A landing leg meets the flat belly of an aircraft at 14.5° from vertical, its foot outboard, and this piece joins the two; 200 a year. Take as datum the point where the leg's axis meets the belly. The leg ends in a 21.94 mm neck that stops 11 mm short of it, with a fore-and-aft M4 bolt through the neck 24 mm from it, and widens to 35 mm at 54. Four M4 screws go up into the frame, 19 mm fore and aft of the datum, at 63 mm outboard and 24 mm inboard; the outer pair enters a stiff arm hinge. A hard landing pushes the foot up with 1.1 kN, 143 mm outboard of the datum. The piece stands in rain and may reach 75 mm outboard.

The foot's force falls outside the mount, so it tips rather than just pushes. The flange ends 69 mm outboard; there the force has a 74 mm lever, and the inner screws, 93 mm away, are pulled with 1.1 × 74 / 93 = 0.88 kN between them. Two M4 screws carry that.

I mill it from 7075-T6, because a tilted bore in a stiff block is hard to fold or weld at this mass, and 200 a year don't pay for a forging die. A flange 3 mm thick and 48 wide takes the screws. The block is 28 mm across round a 22 mm bore, so 3 mm of wall remains. The neck enters 26 mm and is held by the cross bolt in a close 4.1 mm hole.

From the block a wedge runs outboard, still 7 mm deep at the flange's end, and leads the tipping load to the arm hinge instead of bending the flange. Flange and block are anodised.

The model, in FreeCAD:

```python
"""Leg mount."""

import math
import FreeCAD as App
import Part
from FreeCAD import Vector

CLEAR = {2: 2.4, 2.5: 2.9, 3: 3.4, 4: 4.5, 5: 5.5}
X, Z = Vector(1, 0, 0), Vector(0, 0, 1)
SIDES = (1, -1)


def polar(radius, angle):
    return radius * math.cos(math.radians(angle)), radius * math.sin(math.radians(angle))


def turn(point, angle):
    """A point of a sketch, turned about its origin."""
    cos, sin = polar(1, angle)
    return point[0] * cos - point[1] * sin, point[0] * sin + point[1] * cos


def outline(points):
    """A closed face in XY through (u, v) or (u, v, corner radius)."""
    spots = [Vector(p[0], p[1], 0) for p in points]
    bends = []
    for i, p in enumerate(points):
        spot = spots[i]
        if len(p) < 3:
            bends.append([spot])
            continue
        radius = p[2]
        back = (spots[i - 1] - spot).normalize()
        ahead = (spots[(i + 1) % len(spots)] - spot).normalize()
        half = back.getAngle(ahead) / 2
        setback = radius / math.tan(half)
        middle = spot + (back + ahead).normalize() * (radius / math.sin(half) - radius)
        bends.append([spot + back * setback, middle, spot + ahead * setback])
    edges = []
    for i, bend in enumerate(bends):
        edges.append(Part.LineSegment(bends[i - 1][-1], bend[0]).toShape())
        if len(bend) == 3:
            edges.append(Part.Arc(*bend).toShape())
    return Part.Face(Part.Wire(edges))


BELLY = 595
ARM_ROOT = 250
TRACK, SKID_Z, SPLAY = 582, 19, 14.5
BASE_SCREW_Y, BASE_REAR_SCREW = 19, -45
RIB_TO = 118
LEG_REACH = (BELLY - SKID_Z) / math.cos(math.radians(SPLAY))
LEG_TOP_Y = TRACK / 2 - LEG_REACH * math.sin(math.radians(SPLAY))
NECK_D = 22
NECK_TO = 584
NECK_BOLT = 571
NECK_HOLE = 4.1
MOUNT_FACE = 558
MOUNT_HALF = 24
MOUNT_BLOCK = 14
MOUNT_FLANGE = 3
MOUNT_TOE = 7
MOUNT_SCREWS = (ARM_ROOT + BASE_REAR_SCREW - LEG_TOP_Y, RIB_TO - LEG_TOP_Y)  # the outer pair enters the arm hinge, the inner pair the frame


def on_leg(across, along):
    """(y, z) in the leg mount of a place on the leg."""
    return turn((across, along - LEG_REACH), SPLAY)


inner, outer, under = MOUNT_SCREWS[1] - 6, MOUNT_SCREWS[0] + 6, -MOUNT_FLANGE
heel = -MOUNT_BLOCK / polar(1, SPLAY)[0] - under * math.tan(math.radians(SPLAY))  # where the block meets the flange
bore, up = Vector(0, *on_leg(0, MOUNT_FACE)), Vector(0, *turn((0, 1), SPLAY))

flange = outline([(-MOUNT_HALF, inner, 5), (MOUNT_HALF, inner, 5), (MOUNT_HALF, outer, 5), (-MOUNT_HALF, outer, 5)])
flange.translate(Vector(0, 0, under))
mount = flange.extrude(Z * MOUNT_FLANGE)

wedge = [(*on_leg(MOUNT_BLOCK, NECK_TO - 3), 5.5), (outer, -MOUNT_TOE), (outer, 0)]  # leads a landing's twist to the hinge base
profile = outline([(-21, 0), (-21, under), (heel, under, 5.5), on_leg(-MOUNT_BLOCK, MOUNT_FACE), on_leg(MOUNT_BLOCK, MOUNT_FACE), *wedge])
# stands the (y, z) profile up in the YZ plane
profile.Placement = App.Placement(Vector(-MOUNT_BLOCK, 0, 0), App.Rotation(Vector(1, 1, 1), 120))
mount = mount.fuse(profile.extrude(X * (2 * MOUNT_BLOCK))).removeSplitter()

mount = mount.cut(Part.makeCylinder(NECK_D / 2, NECK_TO - MOUNT_FACE + 1, bore, up))
# Chamfers the mouth of the bore.
mount = mount.cut(Part.makeCone(NECK_D / 2 + 0.5, NECK_D / 2 - 0.5, 1, bore, up))
mount = mount.cut(Part.makeCylinder(NECK_HOLE / 2, 2 * MOUNT_BLOCK, Vector(-MOUNT_BLOCK, *on_leg(0, NECK_BOLT)), X))
for y in MOUNT_SCREWS:
    for s in SIDES:
        mount = mount.cut(Part.makeCylinder(CLEAR[4] / 2, MOUNT_FLANGE, Vector(s * BASE_SCREW_Y, y, under)))

result = mount
Part.show(result)
```
